Under each lifting platform an actuator's rod pushes up with its bare end. Your part lets the same rod draw the platform down, without ever bending the rod: the platform may shift 3 mm any way in plan.

Datum is the platform's underside, on the rod's axis.

- Rod: 20 mm diameter, its end at 0.
- Cross pin through the rod: 6 x 40 mm, along y, 8 below the datum.
- Platform: 3 mm sheet with two 4.5 mm holes at x = ±19, for M4 screws from above.
- With the lift fully down, the actuator's cap comes to 18 below the datum.

Downward pull can peak at 750 N if the lift jams. Outdoor use, 40 pieces a year.

Pushing needs no part at all, since the rod's end meets the platform. The block only has to catch the pin on the way down and leave everything else free.

It is milled from 6061-T6 flat bar, 50 x 34 x 16, which leaves 2 mm above the actuator's cap. The 26 mm bore gives the rod 3 mm all round. Each side wall has a slotted eye, 7 high and 13 long: the pin floats over 3 mm along x, slides freely along y, and has 0.5 mm above and below. That is 0.5 mm of lost motion when the lift reverses, which I accept.

The walls are 4 mm thick at the eyes. At 750 N each bears 375 / (6 x 4) = 16 MPa. The two M4 threads go right through, with 4 mm of metal between them and the bore.

The part in CadQuery (millimetres):

```python
"""Rod block. The platform lies on z = 0, and on the rod's end. The rod and its pin float in the block, which only draws the platform down."""

import cadquery as cq

ACT_ROD = 20
BLOCK_L, BLOCK_W, BLOCK_H, BLOCK_R, BLOCK_SCREW = 50, 34, 16, 4, 19
ROD_PIN = 6
ROD_PIN_Z = 8
ROD_FLOAT = 3
BLOCK_BORE, BLOCK_EYE = ACT_ROD + 2 * ROD_FLOAT, ROD_PIN + 1

block = (
    cq.Workplane("XY")
    .rect(BLOCK_L, BLOCK_W)
    .extrude(-BLOCK_H)
    .edges("|Z")
    .fillet(BLOCK_R)
    .faces(">Z")
    .workplane(origin=(0, 0, 0))
    .hole(BLOCK_BORE)
    .pushPoints([(-BLOCK_SCREW, 0), (BLOCK_SCREW, 0)])
    .hole(4)
)

eye = (
    cq.Workplane("XZ")
    .center(0, -ROD_PIN_Z)
    .slot2D(2 * ROD_FLOAT + BLOCK_EYE, BLOCK_EYE)
    .extrude(BLOCK_W / 2, both=True)
)

result = block.cut(eye)
```
